- Stiffens the edge of a drone's battery hatch, carries the seal and takes the lid's two screws.
- Datum: x from the centreline, y aft from the wing's leading edge, depth square to the deck's outer face.
- Opening in the 1.2 mm deck skin: y −130 to 185, x ±90.
- Deck section: superellipse, exponent 2.3. Half width and rise above its widest line: 157 and 123 at y −200, 166 and 128 at −80, 169 and 130 at 60, 168 and 130 at 300. Crest heights there: 325, 340, 347, 350.
- Lid: 1.2 mm, flush. Seal: sponge 5 wide and 2 thick, to be pressed to 1.4.
- M4 screws at x 0, y −113 and 168. Their seats under the lid end 4 mm deep.
- Two hook-and-loop straps, 48 wide, cross the lid at y −62 and 107. They back up the screws and hold the lid's sides down on the seal.
- Batteries lift out on either side: x 0 to 80, y −102 to 83.
- Suction on the lid: about 30 N. Outdoor use.
- 150 a year.

The frame follows a doubly curved deck and 150 are needed, so it is printed in PA12 and needs no mould.

Its section is a step. A lap 6 mm wide is bonded under the skin. A ledge 8 mm wide and 1.2 mm thick reaches into the opening, 2.6 mm deep: the lid's 1.2 plus the pressed seal's 1.4. The sides still leave more than 80 mm from the centreline for a battery.

At each end a boss of 11 mm takes a heat-set M4 insert in a 5 mm hole. Its top lies 4 mm deep, so the lid's seat lands on it just when the seal is pressed enough, and further tightening cannot crush the seal. The boss stands inside the ledge; a 9 mm web and a 44 mm crossbar tie it back. The front boss stands square to the sloping deck, so its lower end reaches y −106, which leaves 4 mm to the battery.

Web and crossbar run on past the opening's edge, 5 mm under the lap. If they ended 1 mm short of the edge, each boss would hang on the 1.2 mm ledge alone. The seal across its end, 180 x 5 mm at about 0.04 N/mm², pushes with 36 N, and half of the suction adds 15 N. About 50 N at 16 mm, or 800 N mm, would bend 44 mm of ledge at 76 MPa; PA12 breaks at about 48 MPa. With the crossbar under it, the section at the edge is 4.4 mm deep and bears 6 MPa. The web, 9 mm wide and 4 mm deep, bears the most: 50 N at 10 mm, where it meets the crossbar, give 21 MPa.

CAD program (build123d, mm):

```python
"""Battery hatch frame. It stiffens the opening's edge. A boss at each end takes a hatch screw, and stops its seat when the gasket is pressed enough."""

import math
from collections import namedtuple
from functools import cache
from build123d import *

BOND = 0.1  # glue line
SKIN = 1.2
LINING = SKIN + BOND  # ribs and fittings begin so far under the outer face
UPPER = 1
HULL = [(-510, 7, 153, 160, 167, 2), (-503, 24, 137, 160, 182, 2), (-485, 46, 117, 162, 203, 2.1), (-450, 75, 95, 168, 232, 2.2),
        (-390, 108, 73, 178, 268, 2.3), (-300, 138, 56, 190, 302, 2.3), (-200, 157, 48, 202, 325, 2.3), (-80, 166, 45, 212, 340, 2.3),
        (60, 169, 45, 217, 347, 2.3), (300, 168, 47, 220, 350, 2.3), (535, 160, 65, 227, 351, 2.3), (740, 142, 100, 242, 351, 2.3),
        (900, 123, 138, 261, 350, 2.3), (1110, 99, 198, 291, 348, 2.3), (1250, 81, 238, 305, 346, 2.2), (1400, 52, 266, 308, 343, 2.1),
        (1490, 33, 276, 309, 342, 2)]
HATCHES = [(-130, 185, 90), (228, 400, 80), (440, 650, 92), (688, 880, 82)]  # front, rear, half width
HATCH_SCREW_IN = 17
HATCH_SEAT = (11, 16, 4)
FRAME_LAP, LEDGE, FRAME_T, FRAME_BOSS = 6, 8, 1.2, (11, 9)  # the frame is bonded under the skin, and its ledge carries the gasket
GASKET_GAP = 1.4
Foil = namedtuple("Foil", "x le chord top low nose tail kink")  # leading edge, chord, heights of crest, flat face, nose and tail edge, end of the flat


def block(x0, x1, y0, y1, z0, z1):
    return Solid.make_box(x1 - x0, y1 - y0, z1 - z0, Plane((x0, y0, z0)))


def rod(d, start, end):
    way = Vector(end) - Vector(start)
    return Solid.make_cylinder(d / 2, way.length, Plane(start, z_dir=way))


def between(a, b, x):
    """The row at x on the straight line from row a to row b."""
    f = (x - a[0]) / (b[0] - a[0])
    row = [u + (v - u) * f for u, v in zip(a, b)]
    return Foil(*row) if isinstance(a, Foil) else row


def faired(rows, count):
    """Rows at even steps on fair curves through the given ones, which never overshoot them."""
    steps = [math.hypot(b[0] - a[0], b[1] - a[1]) for a, b in zip(rows, rows[1:])]
    rates = [[(v - u) / h for u, v in zip(a, b)] for a, b, h in zip(rows, rows[1:], steps)]
    slopes = [rates[0], *([2 * p * q / (p + q) if p * q > 0 else 0 for p, q in zip(a, b)] for a, b in zip(rates, rates[1:])), rates[-1]]
    out = []
    for i in range(count):
        s, k = i * sum(steps) / (count - 1), 0
        while k < len(steps) - 1 and s > steps[k]:
            s, k = s - steps[k], k + 1
        t, h = s / steps[k], steps[k]
        row = [(1 + 2 * t) * (1 - t) ** 2 * a + t * (1 - t) ** 2 * h * p + t * t * (3 - 2 * t) * b + t * t * (t - 1) * h * q
               for a, b, p, q in zip(rows[k], rows[k + 1], slopes[k], slopes[k + 1])]
        out.append(Foil(*row) if isinstance(rows[0], Foil) else row)
    return out


@cache
def finely(rows):
    return faired(rows, 300)


def row_at(rows, x):
    fine = finely(tuple(rows))
    return next(between(a, b, x) for a, b in zip(fine, fine[1:]) if b[0] >= x - 1e-6)


def hull_height(x, y, side=UPPER):
    """Of the deck or the belly."""
    _, half, keel, widest, deck, full = row_at(HULL, y)
    return widest + ((deck if side == UPPER else keel) - widest) * (1 - abs(x / half) ** full) ** (1 / full)


def arch(first, second):
    """The section between two rows of points."""
    steps = list(range(len(first)))
    return Wire([Edge.make_spline(first, parameters=steps), Edge.make_line(first[-1], second[-1]), Edge.make_spline(second[::-1], parameters=steps), Edge.make_line(second[0], first[0])])


def deck_point(x, y, depth=0.0):
    """So far under the deck, square to it."""
    slope = hull_height(x + 0.5, y) - hull_height(x - 0.5, y)
    return Vector(x, y, hull_height(x, y)) + Vector(slope, 0, -1).normalized() * depth


def hatch_edge(hatch, y, grow=0.0):
    """The x of the opening's side, grow further out along the deck."""
    return hatch[2] + grow * (deck_point(hatch[2] + 1, y) - deck_point(hatch[2] - 1, y)).normalized().X


def hatch_stations(hatch, grow=0.0):
    front, rear = hatch[0] - grow, hatch[1] + grow
    return [front + (rear - front) * k / 6 for k in range(7)]


def deck_patch(hatch, grow, top, bottom):
    """A layer of the deck, between two depths, that is grow larger all round than the hatch's opening."""
    return Solid.make_loft([arch(*([deck_point(hatch_edge(hatch, y, grow) * (k / 6 - 1), y, depth) for k in range(13)] for depth in (top, bottom)))
                            for y in hatch_stations(hatch, grow)])


def hatch_screws(hatch):
    """On the deck at both ends of a hatch, square to it."""
    return [Plane(deck_point(0, y), x_dir=(1, 0, 0), z_dir=Vector(1, 0, 0).cross(deck_point(0, y + 5) - deck_point(0, y - 5))).location
            for y in (hatch[0] + HATCH_SCREW_IN, hatch[1] - HATCH_SCREW_IN)]


hatch = HATCHES[0]

ledge, (boss, depth), seat = SKIN + GASKET_GAP, FRAME_BOSS, HATCH_SEAT[2]
with BuildPart() as frame:
    add(deck_patch(hatch, FRAME_LAP, LINING, ledge + FRAME_T))
    add([deck_patch(hatch, 0, 0, ledge), deck_patch(hatch, -LEDGE, 0.5, 6)], mode=Mode.SUBTRACT)
    for place, s in zip(hatch_screws(hatch), (-1, 1)):
        near, far = s * (HATCH_SCREW_IN - LEDGE + 1), s * (HATCH_SCREW_IN + FRAME_LAP - 1)  # web and crossbar end under the lap
        add(place * (rod(boss, (0, 0, -seat), (0, 0, -seat - depth)) + block(-boss / 2 + 1, boss / 2 - 1, *sorted((0, far)), -seat - 4, -seat)
                     + block(-2 * boss, 2 * boss, *sorted((near, far)), -seat - 3, -seat + 0.4)))
        add(place * rod(4 + 1, (0, 0, 0), (0, 0, -seat - depth)), mode=Mode.SUBTRACT)  # for a heat-set insert

result = frame.part
```
